- Vertical steering shaft of a cleaning machine's driven front wheel; 300 a year.
- Datum: top of the wheel fork, heights upward. The floor is 220 mm below.
- Fork: 10 mm plate, 30.3 mm centre hole, four M8 threads on a 54 mm circle.
- A 5 mm chain wheel turns the fork. It has a 40.2 mm bore and 8.4 mm holes on the same circle, and its underside is at 15 mm.
- Shaft seal for 40 mm, from 33 to 40 mm.
- Two taper roller bearings, bore 30 mm, from 41 to 58 and from 81 to 98 mm. A lock nut M30 × 1.5, 7 mm high, sets their preload.
- Steering encoder: its rotor has a 16 mm bore, sits from 110 to 137 mm and is held by a set screw.
- Universal joint: bore 16 mm, 5 mm cross pin at 152 mm, shaft end at 166 mm. The steering column above it leans 30°.
- Loads: 500 N sideways at the floor, with 1,500 N upward from the wheel; 30 N m from the hand wheel.
- Spray from below.

The neighbours set a row of diameters that must run true to each other, so this is one turned piece of C45, zinc plated.

A 70 mm flange, 15 mm thick, sits on the fork, and a 6 mm spigot below it centres in the fork's hole. Four 9 mm holes let the same screws clamp chain wheel, flange and fork, so the motor's torque goes straight into the fork and not through the shaft.

Above the flange a 40 mm collar centres the chain wheel, carries the seal's lip and ends at 41 mm as the lower bearing's shoulder. The worst bending is there, where the shaft drops to 30 mm: 500 × 261 / 2,651 + 1,500 / 707 = 51 MPa.

The thread starts at 96 mm, 2 mm below the upper bearing's top, so the nut can always press on the ring. As the column leans 30°, the hand wheel's 30 N m becomes up to 30 / cos 30° = 34.6 N m in the shaft, near full lock. The 16 mm end then sees 34,600 / 804 = 43 MPa in torsion, before the pin hole's notch. Straight ahead the torsion is only 32 MPa, but the joint also bends the end with 30 × sin 30° = 15 N m: 15,000 / 402 = 37 MPa.

CAD program (build123d, mm):

```python
"""Spindle."""

import math
from build123d import *

JOINT_Z = 410
HEAD_Z = 253
HEAD_SPAN = 65
TAPER = (30, 55, 17)
SEAL_ROOM = 8
FORK_Z = 220
FORK_PCD = 54
SPINDLE_FLANGE = 70
FLANGE_H = 15
COLLAR_D = 40
CENTRE_HOLE = 3.5
COLUMN_D = 16
NUT_H = 7
YOKE_GAP = 24
YOKE_PIN = 38
PIN_D = 5
Y = Vector(0, 1, 0)
Z = Vector(0, 0, 1)
TAP = "tap"
FINE = "fine"
PITCH = {3: 0.5, 4: 0.7, 5: 0.8, 6: 1, 8: 1.25, 12: 1.5, 16: 1.5, 20: 1.5, 22: 1.5, 24: 1.5, 30: 1.5}
FINE_PITCH = 1  # not used on this part


def tap_sizes(d, kind=TAP):
    """The pitch of a thread, and its drill."""
    pitch = FINE_PITCH if kind == FINE else PITCH[d]
    return pitch, round(d - pitch + 0.01, 1)


def tan(degrees):
    return math.tan(math.radians(degrees))


def at(origin, axis=Z, across=None):
    """A place whose z lies along axis, and whose x lies along across."""
    return Location(Plane(origin, x_dir=across, z_dir=axis))


def outline(corners, inset=0):
    """A face through corners (u, v) or (u, v, radius), with all its edges moved in by inset."""
    points = [Vector(c[0], c[1]) for c in corners]
    sense = math.copysign(1, sum(a.cross(b).Z for a, b in zip(points, points[1:] + points[:1])))
    edges, ends = [], []
    for k, point in enumerate(points):
        before, after = (point - points[k - 1]).normalized(), (points[(k + 1) % len(points)] - point).normalized()
        point += Z.cross(before + after) * (sense * inset / (1 + before.dot(after)))
        turn = math.atan2(before.cross(after).Z, before.dot(after))
        radius = corners[k][2] - math.copysign(1, turn) * sense * inset if corners[k][2:] and corners[k][2] else 0
        run = max(radius, 0) * math.tan(abs(turn) / 2)
        ends.append((point - before * run, point + after * run))
        if run:
            edges.append(Edge.make_tangent_arc(ends[-1][0], before, ends[-1][1]))
    edges += [Edge.make_line(a[1], b[0]) for a, b in zip(ends, ends[1:] + ends[:1]) if (a[1] - b[0]).length > 1e-6]
    face = Face(Wire(edges))
    return face if face.normal_at().Z > 0 else -face


def bores(holes):
    """Cutters for holes (mouth, diameter, depth) that go in against the mouth's z. TAP or FINE after the depth: threaded so far, over a deeper pilot."""
    cutters = []
    for mouth, d, depth, *kind in holes:
        section = [(0, 2), (d / 2, 2), (d / 2, -depth), (0, -depth)]
        if kind in ([TAP], [FINE]) and d <= 12:
            pitch, drill = tap_sizes(d, *kind)
            core, floor = drill / 2, -depth - 2.5 * pitch
            section[3:] = [(core, -depth), (core, floor), (0, floor - core * tan(31))]
        cutters.append(turned(section).moved(mouth))
    return cutters


def chamfered(corners):
    """The points of an outline whose corners (u, v, size) are chamfered."""
    points = []
    for k, (u, v, *size) in enumerate(corners):
        ways = [(Vector(*corners[j % len(corners)][:2]) - Vector(u, v)).normalized() for j in (k - 1, k + 1)]
        points += [(u + way.X * size[0], v + way.Y * size[0]) for way in ways] if size else [(u, v)]
    return points


def turned(section):
    """A body of revolution about z, from its half section (r, z) or (r, z, chamfer)."""
    return Solid.revolve(Plane.XZ * outline(chamfered(section)), 360, Axis.Z)


def circle_of(pcd, count, start=45):
    return list(PolarLocations(pcd / 2, count, start))


THREAD_END, SPINDLE_TOP = HEAD_Z + HEAD_SPAN + NUT_H + 2 - FORK_Z, JOINT_Z - YOKE_GAP - FORK_Z
SPINDLE_SECTION = [(0, -6), (15, -6, 1), (15, 0), (SPINDLE_FLANGE / 2, 0, 0.5), (SPINDLE_FLANGE / 2, FLANGE_H, 0.5), (COLLAR_D / 2, FLANGE_H), (COLLAR_D / 2, HEAD_Z + SEAL_ROOM - FORK_Z, 1),
                   (TAPER[0] / 2, HEAD_Z + SEAL_ROOM - FORK_Z), (TAPER[0] / 2, THREAD_END, 1.2), (COLUMN_D / 2, THREAD_END), (COLUMN_D / 2, SPINDLE_TOP, 1),
                   (CENTRE_HOLE * tan(30), SPINDLE_TOP), (0, SPINDLE_TOP - CENTRE_HOLE)]
SPINDLE_HOLES = [*((Pos(0, 0, FLANGE_H) * spot, 9, FLANGE_H + 3) for spot in circle_of(FORK_PCD, 4)), (at((0, COLUMN_D / 2, JOINT_Z - YOKE_PIN - FORK_Z), Y), PIN_D, COLUMN_D + 3)]
section = SPINDLE_SECTION
holes = SPINDLE_HOLES

with BuildPart() as piece:
    with BuildSketch(Plane.XZ):
        add(outline(chamfered(section)))
    revolve(axis=Axis.Z)
    if holes:
        add(bores(holes), mode=Mode.SUBTRACT)

result = piece.part
```
